This housing is the right wheel's swinging arm and holds its gears. Datum: axle line at the gear room's floor; x rearward, y up, z inboard.

- Axle bush: 10 outside, pressed 4 deep, flange on the floor; 147 N.
- Pins 2 × 20 at x = −42, −28.8 and −15.6, from z = 1.5 outboard. Gears on them, 20 across, start at z = −0.8, −4.3 and −7.8; the axle's gear is 24.8 across.
- Motor at x = −55.2: can 24.4, face at z = 2.2, boss 6.4, M2 holes at y = ±8.5.
- Cover at z = −16, with 2.5 holes at (−55.2, 24), (−35.4, −12.2) and (−11, ±12.3).
- It swings 23° about the motor's axis in a 28.3 saddle, z = 4.6 to 7.1.
- Up-stop: y = 15.5, x = −4 to 0, about 300 N. Down-stop: a roof slot at y = 16 to 18, for an upright 8 wide at x = −55.2.
- A 9.2 N spring hooks on at (−55.2, 28.5).
- Under the spring, a lift switch's lever rests on the front of the upright's screw post: x = −57.5, y = 20.9 to 25.1, z = −14. It follows the post as the wheel drops.

Greased inside; 20 a year.

Bearing seats, pivot and spring arm have to stay in line, so they belong in one piece. It is sintered in PA12, and the seats are reamed afterwards.

- The motor's bore is 24.8 mm inside a 28 mm sleeve, and the sleeve is the pivot. The arm therefore turns about the motor and needs no separate trunnion on this side.
- The bush seat is 9.92 mm for a press fit. 147 N on 10 × 4 mm is 3.7 MPa.
- Each pin has a boss that ends 0.2 mm short of its gear. The 2.02 mm seats have lead-ins for the pins.
- The gear room's wall tapers from 2.2 mm at the floor to 1.8 mm at the cover; the motor's sleeve is 1.6 mm thick and the floor 2.2 mm. The outline is 31 mm high, which puts its upper edge at the 15.5 mm stop.
- An 8 mm horn rises above the motor to meet the slot. It carries one cover screw, and above that a 2 mm eye for the spring.
- Four posts have 1.75 mm pilots, 10 mm deep, for the cover's screws.

The part in build123d (millimetres):

```python
"""Right gear case."""

import math
from build123d import *

THIN = 2
DRAFT, TALL_DRAFT = 1, 0.6  # degrees by which short bosses, and the case's wall and screw posts, thicken toward their roots
SMALL, LARGE = 2.2, 2.9  # thread-forming screws
PILOT = {SMALL: 1.75, LARGE: 2.3}
LEAD_IN = 0.5  # chamfer at the mouth of a bore
MODULE = 0.6
PINION_TEETH = 12
CLUSTER_TEETH = 32
OUTPUT_TEETH = 40
STAGE, LAST_STAGE = MODULE * (PINION_TEETH + CLUSTER_TEETH) / 2, MODULE * (PINION_TEETH + OUTPUT_TEETH) / 2
ARM = LAST_STAGE + 3 * STAGE  # the arm swings about the motor's axis
GEAR_STEP = 3.5
FIRST_U = 0.8
GEAR_PLAY = 0.2
BUSH_SEAT = 9.92
PIN_SEAT = 2.02
MOTOR_PILOT = 6.5
CLUSTERS = [(-ARM + (k + 1) * STAGE, FIRST_U + k * GEAR_STEP) for k in range(3)]  # place along the arm, and level
CASE_R = 15.5
CASE_DEPTH = 16
CASE_WALL = 2.2
SLEEVE_D = 28
HORN = 24
HORN_R = 4
HORN_D = 4.6
CASE_SCREWS = [(-ARM, HORN), (-35.4, -12.2), (-11, 12.3), (-11, -12.3)]
MOTOR_D = 24.4
MOTOR_SCREWS = 17
AXLE_U0 = -4
PIN_U0 = -1.5
EYE, EYE_D, EAR_W = 28.5, 2, 6  # the spring hooks into an ear on the horn, above the switch's lever


def lean(height, draft=DRAFT):
    return abs(height) * math.tan(math.radians(draft))


def peg(x, y, root, tip, d, draft=DRAFT):
    """A round boss or hole, d across at its tip and wider toward its root."""
    plane = Plane((x, y, root), z_dir=(0, 0, tip - root))
    if not draft:
        return Solid.make_cylinder(d / 2, abs(tip - root), plane)
    return Solid.make_cone(d / 2 + lean(tip - root, draft), d / 2, abs(tip - root), plane)


def lead_in(x, y, mouth, way, d, size=LEAD_IN):
    """The chamfer of a bore that runs from its mouth along z, way +1 or -1."""
    return peg(x, y, mouth, mouth + way * (size + 0.2), d - 0.4, 45)


def drafted(face, root, tip, draft=DRAFT):
    """A flat outline of lines and arcs, true at its tip and wider toward its root."""
    face = face.faces()[0]
    prism = Solid.extrude(face.moved(Pos(0, 0, root)), (0, 0, tip - root))
    sides = [f for f in prism.faces() if abs(f.normal_at().Z) < 0.5]
    return prism.draft(sides, Plane((0, 0, tip), z_dir=(0, 0, tip - root)), draft) if draft else prism


def link(a, b, width):
    """A flat strip with round ends from a to b."""
    a, b = Vector(a), Vector(b)
    side = (b - a).normalized().cross(Vector(0, 0, 1)) * (width / 2)
    end = (b - a).normalized() * (width / 2)
    return Face(Wire([Edge.make_line(a + side, b + side), Edge.make_three_point_arc(b + side, b + end, b - side),
                      Edge.make_line(b - side, a - side), Edge.make_three_point_arc(a - side, a - end, a + side)]))


def pilot(x, y, mouth, floor, size):
    """The hole for a thread-forming screw."""
    return peg(x, y, mouth, floor, PILOT[size], 0)


def case_plan(inset=0):
    with BuildSketch() as plan:
        add(link((0, 0), (-ARM, 0), 2 * (CASE_R - inset)))
    return plan.sketch


def case_plate(ear=False):
    with BuildSketch() as plan:
        add(link((0, 0), (-ARM, 0), 2 * CASE_R))
        add(link((-ARM, 0), (-ARM, HORN), 2 * HORN_R))
        if ear:
            add(link((-ARM, HORN), (-ARM, EYE), EAR_W))
    return plan.sketch


def make_left_gear_case():
    with BuildPart() as case:
        extrude(case_plate(ear=True), -CASE_WALL)
        add(drafted(case_plan(0.2), 0, CASE_DEPTH, TALL_DRAFT))
        add([peg(0, 0, 0, AXLE_U0, 14), peg(-ARM, 0, 0, -4.2, 2 * CASE_R - 0.2), peg(-ARM, 0, -4, -8, SLEEVE_D, 0)])
        add([peg(x, 0, 0, AXLE_U0, 5.6, 0) for x, _ in CLUSTERS])  # room for the drill's point
        add(drafted(case_plan(THIN + 0.2), CASE_DEPTH, 0, TALL_DRAFT), mode=Mode.SUBTRACT)
        add([peg(x, y, 0, CASE_DEPTH, HORN_D, TALL_DRAFT) for x, y in CASE_SCREWS] + [peg(x, 0, 0, u - GEAR_PLAY, 4.6) for x, u in CLUSTERS])
        add([pilot(x, y, CASE_DEPTH, 6, SMALL) for x, y in CASE_SCREWS], mode=Mode.SUBTRACT)
        add([peg(x, 0, CASE_DEPTH, PIN_U0, PIN_SEAT, 0) for x, _ in CLUSTERS], mode=Mode.SUBTRACT)
        add([lead_in(x, 0, u - GEAR_PLAY, -1, PIN_SEAT, 0.4) for x, u in CLUSTERS], mode=Mode.SUBTRACT)
        add([peg(-ARM, 0, -9, -CASE_WALL, MOTOR_D + 0.4, 0), peg(-ARM, 0, -CASE_WALL, 0, MOTOR_PILOT, 0), peg(0, 0, AXLE_U0, 0, BUSH_SEAT, 0)], mode=Mode.SUBTRACT)
        add([lead_in(-ARM, 0, -8, 1, MOTOR_D + 0.4), lead_in(0, 0, 0, -1, BUSH_SEAT, 0.4)], mode=Mode.SUBTRACT)
        add([peg(-ARM, s * MOTOR_SCREWS / 2, -CASE_WALL, 0, 2.3, 0) for s in (1, -1)] + [peg(-ARM, EYE, -CASE_WALL, 0, EYE_D, 0)], mode=Mode.SUBTRACT)
    return case.part


part = make_left_gear_case()
plane = Plane.XY

with BuildPart() as other:
    add(mirror(part, plane, mode=Mode.PRIVATE))

result = other.part
```
